Rain must be kept out of the top end of a lead screw, where it passes through an orbiting aluminium arm. From the screw's axis, the openings to cover are a 28 mm hole, four countersunk screw heads that reach out to radius 26 mm, and a lead channel 7 mm wide that ends 35.5 mm out on one side. The arm's top may be recessed by 3 mm round them, and a 1 mm rubber seal, squeezed by 0.2 mm, goes underneath. A fixed gripper box passes 4.5 mm above the arm. The cover is taken off to reach the screw's nut and a switch lead; 50 are needed a year.

Nothing loads this cover but its seal, so flat 3 mm 6061 is enough with both its ends screwed down (see below), cut by laser and then drilled and countersunk.

The outline is a slot shape, 56 mm wide and 68 mm long. Its round end, of radius 28, leaves 2 mm beyond the screw heads, and the 12 mm of extra length carries it 4.5 mm past the end of the lead channel. Round ends also let an ordinary cutter mill the matching recess. Five M3 screws hold the cap. Three sit 23 mm from the axis, between the four heads below: one to each side, and one at the short end, away from the channel. Two sit 28 mm from the axis along the channel and 14 mm to each side of the channel's middle. They are countersunk, and 3 mm of thickness leaves 1.3 mm under their cones. On its squeezed seal the cap stands 0.8 mm above the arm and passes 3.7 mm below the box.

The two side screws alone would not seal the long end, which reaches 40 mm past their line. Squeezing solid rubber by a fifth takes about 0.4 MPa, which would bend this end up by about 0.5 mm, more than the 0.2 mm of squeeze, and rain could creep into the lead channel. The two screws beside the channel hold it down. With these four only, the short end, 28 mm past the side screws, would still lift by about 0.2 mm, which is all of the squeeze, so the fifth screw holds that end. Neighbouring screws are then at most 33 mm apart, and the cap's edge lifts between them by about 0.05 mm, a quarter of the squeeze.

The three screws beyond the side pair need holes to match: M3, tapped 8.5 mm deep, is asked of the arm's designer, and 3.4 mm clear of the seal's.

The model, in OpenSCAD:

```openscad
/* Arm cap. */

$fn = 192;
eps = 0.01;

clearance = 3.4;     // for an M3 screw
countersink = 2.24;  // ISO 10642 head, times the thread
screw_d = 3;

cap_t = 3;
cap_w = 56;
cap_run = 12;
cap_screw_r = 23;
// all round, so that the seal lifts neither end
cap_screw_spots = [
    [-cap_screw_r, 0],
    [0, cap_screw_r],
    [0, -cap_screw_r],
    [28, 14],
    [28, -14]
];

// A through hole with a 90 degree countersink, down from z = 0.
module countersunk_hole(depth) {
    r = clearance / 2;
    sink_r = countersink * screw_d / 2;
    rotate_extrude()
        polygon([
            [0, -depth - eps],
            [r, -depth - eps],
            [r, r - sink_r],
            [sink_r + eps, eps],
            [0, eps]
        ]);
}

module cap_outline() {
    hull()
        for (x = [0, cap_run])
            translate([x, 0])
                circle(d = cap_w);
}

module cap() {
    difference() {
        linear_extrude(cap_t)
            cap_outline();
        for (spot = cap_screw_spots)
            translate([spot[0], spot[1], cap_t])
                countersunk_hole(cap_t);
    }
}

cap();
```
